Switchgear and a transformer sit in a bay at the back of a packing machine. The bay is reached through an opening in the rear wall, which this part closes.

Datum: lower left corner of the opening's bounding rectangle, seen from inside the bay; x right, z up, in mm.
- Opening 482 x 245, less its lower left corner, where the wall stays up to x = 50, z = 33
- A mains inlet with a 38 mm round flange stands on that piece of wall at (25, 4); it stays in place when the bay is opened
- Captive M4 threads at z = -10, x = 68, 241 and 459; and at z = 255, x = 23, 241 and 459
- The wall ends at x = 493, z = -23 and z = 280
- Warm air must get out without a fan, and fingers must not get in
- Mains wiring lies behind the cover, so the cover must be earthed
- Outside below 60 °C in a 25 °C room
- One per machine, 300 machines a year

This cover has to close the bay and let it breathe. I make it a flat plate of 1.2 mm DC01, laser cut and powder coated. Six screws hold it against the wall, so it needs no folded edge, and at about 1.25 kg one person can hold it while driving them. A toothed washer under each screw's head bites through the coat and earths the plate to the wall.

It measures 500 x 283 mm and overlaps the opening by 9 mm at the sides and 19 mm above and below, where the screws are. The lower left corner is cut away by 55 x 46 mm. This passes the mains inlet's flange with 2 mm to spare at the side and 4 mm above, yet still laps the wall.

Two rows of 15 upright slots make a draught: cool air enters through the lower row and warm air leaves through the upper, 141 mm higher. Each slot is 4 x 52 mm, too narrow for a finger. Together they open 30 x 205 = 6,100 mm². Whether that keeps the panel below 60 °C is to be tested.

The part in build123d (millimetres):

```python
"""Electrical cover.

The numbers below are in the machine's coordinates, where the brief's datum is at x = 607, z = 570.
The finished part's origin is the lower left corner of its own bounding rectangle, at x = -9, z = -19 from that datum.
The face on the wall is y = 0, and y points out of the bay.
"""

import math
from build123d import *

X = Vector(1, 0, 0)
Y = Vector(0, 1, 0)
CLEAR = {3: 3.4, 4: 4.5, 5: 5.5, 6: 6.6, 8: 9, 10: 11}
VENT_PITCH = 20
VENT_L = 52
VENT_W = 4
BAY_X, BAY_Z = (607, 1089), (570, 815)  # opening of the electrical bay
BAY_COVER_X, BAY_COVER_Z = (598, 1098), (551, 834)
BAY_COVER_CORNER = (653, 597)
BAY_SCREWS = [(x, z) for z, first in ((560, 675), (825, 630)) for x in (first, 848, 1066)]
BAY_VENTS, BAY_COVER_T = 15, 1.2


def outline(*corners):
    """A closed outline through corners (u, v), or (u, v, radius) where it is rounded."""
    points = [Vector(*corner[:2]) for corner in corners]
    edges, ends = [], []
    for k, corner in enumerate(corners):
        here, radius = points[k], sum(corner[2:])
        back, on = (points[k - 1] - here).normalized(), (points[(k + 1) % len(points)] - here).normalized()
        half = math.radians(back.get_angle(on)) / 2
        ends.append([here + way * radius / math.tan(half) for way in (back, on)])
        if radius:
            crown = here + (back + on).normalized() * radius * (1 / math.sin(half) - 1)
            edges.append(Edge.make_three_point_arc(ends[k][0], crown, ends[k][1]))
    edges += [Edge.make_line(a[1], b[0]) for a, b in zip(ends, ends[1:] + ends[:1]) if (b[0] - a[1]).length > 1e-6]
    face = Face(Wire(edges))
    return face if face.normal_at().Z > 0 else -face


def panel(u0, u1, v0, v1, radius=0):
    """A rectangle between limits."""
    return outline((u0, v0, radius), (u1, v0, radius), (u1, v1, radius), (u0, v1, radius))


def centred(width, height, radius=0):
    return panel(-width / 2, width / 2, -height / 2, height / 2, radius)


def datum(origin):
    """Takes features in the machine's coordinates to a piece whose own origin lies there."""
    return Locations(-Vector(origin))


def prism(sketch, axis, start, end, mode=Mode.ADD):
    plane = Plane.YZ if axis == X else Plane.XZ if axis == Y else Plane.XY
    low, high = sorted((start, end))
    add(extrude(Pos(axis * low) * plane.location * sketch, high - low, dir=axis, mode=Mode.PRIVATE), mode=mode)


def cut(sketch, axis, start, end):
    prism(sketch, axis, start, end, Mode.SUBTRACT)


def rounds(d, axis, start, end, centres=((0, 0),), mode=Mode.ADD):
    with BuildSketch() as circles:
        with Locations(*centres):
            Circle(d / 2)
    prism(circles.sketch, axis, start, end, mode)


def holes(d, axis, start, end, centres=((0, 0),)):
    rounds(d, axis, start, end, centres, Mode.SUBTRACT)


def notched_panel(x, z, corner, r):
    """A rectangle between limits without its lower left corner."""
    return outline((corner[0], z[0], r), (x[1], z[0], r), (x[1], z[1], r), (x[0], z[1], r), (x[0], corner[1], r), (*corner, r))


with BuildPart() as p, datum((BAY_COVER_X[0], 0, BAY_COVER_Z[0])):
    prism(notched_panel(BAY_COVER_X, BAY_COVER_Z, BAY_COVER_CORNER, 4), Y, 0, BAY_COVER_T)
    holes(CLEAR[4], Y, 0, BAY_COVER_T, BAY_SCREWS)
    rows = [(sum(BAY_X) / 2 + (k - BAY_VENTS // 2) * VENT_PITCH, z) for k in range(BAY_VENTS) for z in (BAY_Z[0] + VENT_L, BAY_Z[1] - VENT_L)]
    cut(Sketch([Pos(*c) * centred(VENT_W, VENT_L, VENT_W / 2) for c in rows]), Y, 0, BAY_COVER_T)

result = p.part
```
